A gearmotor's output shaft is two halves on a steel core; this is the half without the gear. 80,000 a year. Heights z run outward from the housing's parting plane, in mm.

- Outer end, to the TT pattern: 5.4 across, 3.7 over two flats, tip at 18.3, axial hole 1.8 x 3.5. It takes a wheel or a sensor disc, which stops on a shoulder at 10.1.
- Housing: 6.6 hole through a wall from 8.2 to 9.8; 200 rpm, greased.
- Core: 2.8 round up to 5.1, then 2.1 square up to 12.5, with its corners rounded to 2.8 across. It must seat at its end and stay put.
- A free gear's face at 1.1 needs an end stop.
- A gear 14.8 across turns 11.25 away, from 2.8 to 4.0.
- Torque 0.21 N m with the wheel blocked. Wheel load 16 N at 28.4.

The wheel's torque passes from the square core into this piece, and the piece itself is the bearing. Acetal suits both: it slides well and is tough at thin walls.

From inside out it has a sleeve 5 across, which starts at z 1.25 and stops the free gear with 0.15 of play. Then comes a collar 8.5 across that bears against the housing, a 6.5 journal, the shoulder at 10.1 and the two-flat end. The sleeve clears the neighbouring gear by over 1 mm.

The square socket grips the core over about 7 mm. The core's rounded corners leave flats 1.85 wide, so a blocked wheel presses the socket's walls with 3 x 210/(1.85² x 7) = 26 MPa, two fifths of acetal's yield. The fit is a light press, with two crush ribs at the foot that grip even in a wide socket. They face the round sides, where the wall is 1.6; under the flats it is only 0.8.

The round sides have draft, but the flats stay parallel, so a wheel seats along their whole length.

The part in OpenSCAD (millimetres):

```openscad
// Shaft end. Its sleeve stops the first gear, which runs on the output pin.

$fn = 96;
eps = 0.01;

DRAFT = 1; // degrees, on moulded walls
PIN_DRAFT = 0.6; // degrees, on core pins and ribs
SLIP = 0.05; // shafts and pins in their sockets and bushes
CRUSH_RIB_D = 0.8; // ribs that hold the output pin in its socket
CRUSH = 0.1; // how far the pin flattens each; the socket's flats carry the torque
END_PLAY = 0.15; // between neighbours on a gear pin
LEAD_IN = 0.3; // on bores and shaft ends
CASE_T = 18.8;
CASE_WALL = 1.2;
RING_H = 0.4;
CASE_FACE = CASE_T / 2;
CASE_FLOOR = CASE_FACE - CASE_WALL;
SHAFT_D = 5.4;
SHAFT_AF = 3.7;
SHAFT_L = 36.6;
SHAFT_HOLE_D = 1.8;
SHAFT_HOLE_DEPTH = 3.5;
JOURNAL_D = 6.5; // runs greased in the case itself, at 200 rpm at most
SHOULDER_OUT = CASE_FACE + RING_H + 2 * END_PLAY; // the journal ends clear of the case, and stops the encoder disc
COLLAR_D = 8.5;
COLLAR_T = 1.2;
SLEEVE_D = 5;
OUTPUT_PIN_D = 2.8;
OUTPUT_PIN_L = 25;
OUTPUT_PIN_AF = 2.1; // its squares carry a blocked wheel's torque to either end of the shaft
PIN_TIGHT = 0.02; // a light press
PIN_RIB_L = 3; // two crush ribs at the foot of each socket grip even when it comes out wide
FIRST_Z = -1.1;
OUTPUT_Z = 5.1;

foot = END_PLAY - FIRST_Z;
length = CASE_FLOOR - COLLAR_T - foot;

// How far a drafted wall moves over this height.
function lean(height, angle = DRAFT) = height * tan(angle);

// The TT gearmotor's shaft end, from the shoulder to the tip. The flats are parallel; the round sides have draft.
module two_flat_end() {
    radius = SHAFT_D / 2;
    tip = SHAFT_L / 2;
    tip_radius = radius - lean(tip - SHOULDER_OUT, PIN_DRAFT);
    intersection() {
        rotate_extrude()
            polygon([
                [0, SHOULDER_OUT - eps],
                [radius, SHOULDER_OUT - eps],
                [radius, SHOULDER_OUT],
                [tip_radius + lean(LEAD_IN, PIN_DRAFT), tip - LEAD_IN],
                [tip_radius - LEAD_IN, tip],
                [0, tip]
            ]);
        rotate([90, 0, 90])
            linear_extrude(SHAFT_L, center = true)
                polygon([
                    [-SHAFT_AF / 2, 0],
                    [SHAFT_AF / 2, 0],
                    [SHAFT_AF / 2, tip - LEAD_IN],
                    [SHAFT_AF / 2 - LEAD_IN - eps, tip + eps],
                    [-SHAFT_AF / 2 + LEAD_IN + eps, tip + eps],
                    [-SHAFT_AF / 2, tip - LEAD_IN]
                ]);
    }
}

// A round rib on each of two opposite flats of a socket, with a lead-in at its start.
module crush_ribs(start, end, across) {
    for (side = [-1, 1])
        translate([side * (across / 2 - CRUSH + CRUSH_RIB_D / 2), 0, start])
            rotate_extrude()
                polygon([
                    [0, 0],
                    [CRUSH_RIB_D / 2 - 2 * CRUSH, 0],
                    [CRUSH_RIB_D / 2, 2 * CRUSH],
                    [CRUSH_RIB_D / 2, end - start],
                    [0, end - start]
                ]);
}

// The squared end of the output pin.
module pin_square(less) {
    intersection() {
        circle(d = OUTPUT_PIN_D - less);
        square(OUTPUT_PIN_AF - less, center = true);
    }
}

// The square socket in each half of the output shaft, with its ribs.
module pin_socket() {
    floor_z = OUTPUT_PIN_L / 2;
    difference() {
        translate([0, 0, OUTPUT_Z - eps])
            linear_extrude(floor_z - OUTPUT_Z + eps)
                pin_square(PIN_TIGHT);
        crush_ribs(floor_z - PIN_RIB_L, floor_z + eps, OUTPUT_PIN_AF);
    }
}

// The drafted bore through the sleeve, with a lead-in at its mouth and another into the square socket.
module sleeve_bore() {
    radius = (OUTPUT_PIN_D + SLIP) / 2;
    mouth = radius + lean(OUTPUT_Z - foot, PIN_DRAFT);
    rotate_extrude()
        polygon([
            [0, foot - eps],
            [mouth, foot - eps],
            [mouth, foot],
            [radius, OUTPUT_Z],
            [OUTPUT_PIN_AF / 2, OUTPUT_Z + LEAD_IN],
            [0, OUTPUT_Z + LEAD_IN]
        ]);
    translate([0, 0, foot - eps])
        cylinder(r1 = radius + LEAD_IN + eps, r2 = radius, h = LEAD_IN + eps);
}

// Thrust collar, journal and two-flat end of the output shaft.
module shaft_stub() {
    collar = CASE_FLOOR - END_PLAY;
    difference() {
        union() {
            two_flat_end();
            translate([0, 0, collar - COLLAR_T])
                cylinder(d = COLLAR_D, h = COLLAR_T);
            translate([0, 0, collar - eps])
                cylinder(d = JOURNAL_D, h = SHOULDER_OUT - collar + eps);
        }
        translate([0, 0, SHAFT_L / 2 - SHAFT_HOLE_DEPTH])
            cylinder(
                r1 = SHAFT_HOLE_D / 2,
                r2 = SHAFT_HOLE_D / 2 + lean(SHAFT_HOLE_DEPTH + eps, PIN_DRAFT),
                h = SHAFT_HOLE_DEPTH + eps
            );
    }
}

difference() {
    union() {
        shaft_stub();
        translate([0, 0, foot])
            cylinder(r1 = SLEEVE_D / 2, r2 = SLEEVE_D / 2 + lean(length), h = length);
    }
    sleeve_bore();
    pin_socket();
}
```
